Four infrared sensors on a cleaning robot look for stair edges and walls. Each needs a holder for its board and panes, which makes 200,000 a year.

Datum: the middle of the sensor's slot, z = 0 on the ledge inside the robot; the sensor looks toward −z.

- Slot in the robot: 21.5 x 6 mm with round ends; for the wall sensor it is a notch, 6 mm wide at its closed end and 8.8 mm at its open end, with two ribs 6.1 to 6.5 mm apart that guide the holder. The holder goes in from inside and must not fall through.
- Board: 15 wide, 9 high and 1 mm thick, standing upright along the slot with its rear face at y −1.8 and its lower edge at z −5.4. Emitter and detector sit on its front, 5.5 mm to each side of the middle, and aim 15 degrees inward.
- Two dark panes that pass infrared, one for each: a flange of 5.5 x 3.2 x 1.1 mm, then an eye of 4.2 x 2 x 1 mm. Their inner edges lie 0.9 mm from the middle.
- No light may pass from emitter to detector inside.
- Dust must stay out.

Stray light is the main risk, so the holder is moulded in black ABS that stops infrared. A wall splits it into two cells. It reaches to within 0.25 mm of the board's face, and 1.6 mm of solid plastic parts the panes.

The body is 21.4 x 5.9 mm, a loose fit in the slot, and 7.5 mm deep. A flange 24.5 mm long and 1.2 mm thick stops it on the ledge. It overhangs only at the ends. The wall sensor's notch has a ledge at its closed end only, and there the holder could tip out, so glue must fix the holder in the robot too.

Each pane drops in from above. Its flange rests on a step at z −6.5, and its eye fills a window down to the outer face, so the holder itself has no pit for dust. The robot's underside slopes at the stair sensors, and their faces still lie 0.1 to 2.1 mm deep in the slot. The board then stands on the panes and holds them down, and glue fixes the board. One piece carries everything, without clips or screws. All pockets open along z, so the mould needs no side cores.

The board's gap narrows with the draft, from 1.33 mm to 1.2 mm at its foot, because a 1 mm board may measure 1.1 mm and must still reach the panes. With a wall 0.15 mm longer the foot is only 1.05 mm wide, and such a board jams about 2.6 mm above the panes and leaves them loose.

The plastic alone doesn't stop all light inside: a 1 mm board leaves slits of up to 0.25 mm before it and 0.1 mm behind it, and both cells are open on top. The board's glue is therefore a thick epoxy with carbon black, which stops infrared. A bead on the wall's edge and one on the body's wall behind the board go in before the board, and fill the slits. Once the board stands on the panes, more glue over the backs of emitter and detector closes both cells on top. It must be too thick to run down to the panes.

The part in build123d (millimetres):

```python
"""Sensor holder. Opaque, with a cell each for emitter and detector; it looks toward -z. The divider ends just short of the board, and the board stands on the panes."""

import math
from build123d import *

RIB_DRAFT = 0.6  # on ribs, bosses and pockets
CLIFF_L = 21.5
CLIFF_W = 6
SENSOR_FACE, PANE_SEAT, PANE_TOP, SENSOR_DIVIDER = -7.5, -6.5, -5.4, 1.6  # three heights, from the flange's underside, and the thickness of plastic between the panes


def poly(points, r=0):
    with BuildSketch() as s:
        area = sum(a[0] * b[1] - a[1] * b[0] for a, b in zip(points, [*points[1:], points[0]]))
        Polygon(*(points if area > 0 else points[::-1]), align=None)
        if r:
            fillet(s.vertices(), r)
    return s.sketch


def rect(x0, x1, y0, y1, r=0):
    return poly([(x0, y0), (x1, y0), (x1, y1), (x0, y1)], r)


def tile(at, w, h, r=0):
    return rect(at[0] - w / 2, at[0] + w / 2, at[1] - h / 2, at[1] + h / 2, r)


def slot(a, b, w):
    with BuildSketch() as s:
        with Locations(((a[0] + b[0]) / 2, (a[1] + b[1]) / 2)):
            SlotCenterToCenter(math.dist(a, b), w, rotation=math.degrees(math.atan2(b[1] - a[1], b[0] - a[0])))
    return s.sketch


def both(sketch):
    """With its mirror image on the left side."""
    return sketch + [-face for face in sketch.rotate(Axis.Y, 180).faces()]


def prism(sketch, z0, z1, draft=RIB_DRAFT, on=Plane.XY):
    """The sketch at height z0, narrowing by its draft on the way to z1."""
    solids, way = [], Vector(0, 0, z1 - z0)
    for face in sketch.faces():
        solid = Solid.extrude(face.moved(Pos(0, 0, z0)), way)
        if draft:
            sides = [f for f in solid.faces() if abs(f.normal_at().Z) < 0.5]
            solid = solid.draft(sides, Plane((0, 0, z0), z_dir=way), draft)
        solids.append(solid.moved(on.location))
    return solids


def pad(sketch, z0, z1, draft=RIB_DRAFT, on=Plane.XY):
    add(prism(sketch, z0, z1, draft, on))


def pocket(sketch, z0, z1, draft=RIB_DRAFT, on=Plane.XY):
    add(prism(sketch, z0, z1, draft, on), mode=Mode.SUBTRACT)


def cliff_window(grow=0):
    return slot(((CLIFF_W - CLIFF_L) / 2, 0), ((CLIFF_L - CLIFF_W) / 2, 0), CLIFF_W + 2 * grow)


def pane_outline(grow, flange):
    """One pane of a sensor where it shows, or its flange."""
    return rect(SENSOR_DIVIDER / 2 - grow, 5.2 + 1.3 * flange + grow, -1.1 - 0.6 * flange - grow, 1.1 + 0.6 * flange + grow, 0.4)


half = SENSOR_DIVIDER / 2
with BuildPart() as holder:
    pad(cliff_window(-0.05), 0, SENSOR_FACE)
    pad(tile((0, 0), CLIFF_L + 3, CLIFF_W - 0.1, 1), 0, 1.2, 3)
    # The divider leaves a gap of 1.2 at the board's foot, for boards of up to 1.1; black glue fills the slits and closes both cells on top
    pocket(cliff_window(-1.1) - rect(0.2 - half, half - 0.2, -0.55, 3), 2, PANE_TOP)
    pocket(both(pane_outline(0, True)), PANE_TOP, PANE_SEAT, 0)
    pocket(both(pane_outline(0, False)), PANE_SEAT, SENSOR_FACE, 0)

result = holder.part
```
